A drone's arm folds at a joint made of two half cones laid face to face. This part locks them by hand. Distances run outward along the arm from the fold, in mm.
- Together the halves taper from 50.2 diameter at 29 to 48.5 at 45.
- The outer half carries an M48 x 2 thread from 49 to 86.
- A line on the cones, ending at 31, should meet this part's edge when it is home.
- Unlocked, it must leave everything inside 45 free. A collar's face at 94 stops it.
- Locked, the joint carries 80 N m from the rotor's lift, with no play, and must not work loose in vibration.
- Used with gloves, without tools, several times a day, on aluminium.
- Spray and grit.

A cone drawn up by a thread removes the play whatever the tolerances, so the sleeve is a turned ring with a conical mouth and a thread behind it. It is 6061-T6, hard anodised, because it rubs on aluminium at every fold. The coat, some 0.05 mm thick, stands proud by half of that and takes about 0.1 mm off the thread's pitch diameter, enough to make it bind. So the thread is cut 0.15 mm larger, and is 6H once it is coated.

It runs from 31 to 78 mm when home. The first 14 mm match the cone, whose side leans about 3°. That is less than the friction angle of greased metal, nearly 6° at a coefficient of 0.1, so the cone holds itself. The thread takes the last 24 mm.

From home to the collar is 94 - 78 = 16 mm, or eight turns. The mouth then stands at 47 mm, 2 mm clear of the inner half.

The outside is 55 mm, which leaves 2.5 mm of wall just behind the mouth's chamfer and gives a gloved hand enough to hold. Three shallow grooves run round it. They keep the hand from sliding along the arm, but not from slipping as it turns: with them alone, a wet glove could slip before the cone is tight. So a straight knurl of 1 mm pitch, 0.4 mm deep, is cut into the lands beside the grooves before the sleeve is anodised. That leaves 2.1 mm of wall, a little more than the first groove does, and crests 0.2 mm wide. At 0.5 mm deep they would be knife edges, which shed the hard coat and wear out gloves.

CAD program (CadQuery, mm):

```python
"""Lock sleeve, knurled, with an M48 x 2 thread behind the cone that draws the two half cones together."""

import cadquery as cq

LAP_END = 45
CONE_START, CONE_D, CONE_END_D = 29, 50.2, 48.5  # a 3 degree cone, half of it on each hinge half
LOCK_D = 48
LOCK_OVERSIZE = 0.15  # the thread is cut so much larger, and is 6H once it is hard anodised
SLEEVE_D, SLEEVE_START, SLEEVE_THREAD, SLEEVE_END = 55, 31, 54, 78
SLEEVE_GROOVES, SLEEVE_GROOVE_W, SLEEVE_GROOVE_D = (40, 53, 66), 3, 53
KNURL_CUTS, KNURL_DEPTH = 174, 0.4  # straight, 90 degrees, 1 mm pitch; the crests stay 0.2 wide


def turned(profile):
    """A solid of revolution from a closed list of (diameter, place along the axis)."""
    corners = [(s, d / 2) for d, s in profile]
    return cq.Workplane("XZ").polyline(corners).close().revolve(360, (0, 0, 0), (1, 0, 0))


CONE_SEAT_D = CONE_D + (CONE_END_D - CONE_D) * (SLEEVE_START - CONE_START) / (LAP_END - CONE_START)
SLEEVE_OUTSIDE = [(SLEEVE_D - 2, SLEEVE_START), (SLEEVE_D, SLEEVE_START + 1), (SLEEVE_D, SLEEVE_END - 1), (SLEEVE_D - 2, SLEEVE_END)]
SLEEVE_BORE = [(CONE_SEAT_D + 1, SLEEVE_START), (CONE_SEAT_D, SLEEVE_START + 0.5), (CONE_END_D + 0.05, LAP_END), (CONE_END_D + 0.05, SLEEVE_THREAD), (LOCK_D + LOCK_OVERSIZE, SLEEVE_THREAD), (LOCK_D + LOCK_OVERSIZE, SLEEVE_END)]

sleeve = turned(SLEEVE_OUTSIDE + SLEEVE_BORE[::-1])
for x in SLEEVE_GROOVES:
    sleeve = sleeve.cut(
        cq.Workplane("YZ", origin=(x, 0, 0))
        .circle((SLEEVE_D + 1) / 2)
        .circle(SLEEVE_GROOVE_D / 2)
        .extrude(SLEEVE_GROOVE_W)
    )

# the knurl: squares that stand on a corner, half sunk in the outside
knurl = (
    cq.Workplane("YZ", origin=(SLEEVE_START, 0, 0))
    .polarArray(SLEEVE_D / 2, 0, 360, KNURL_CUTS)
    .polygon(4, 2 * KNURL_DEPTH)
    .extrude(SLEEVE_END - SLEEVE_START)
)

result = sleeve.cut(knurl)
```
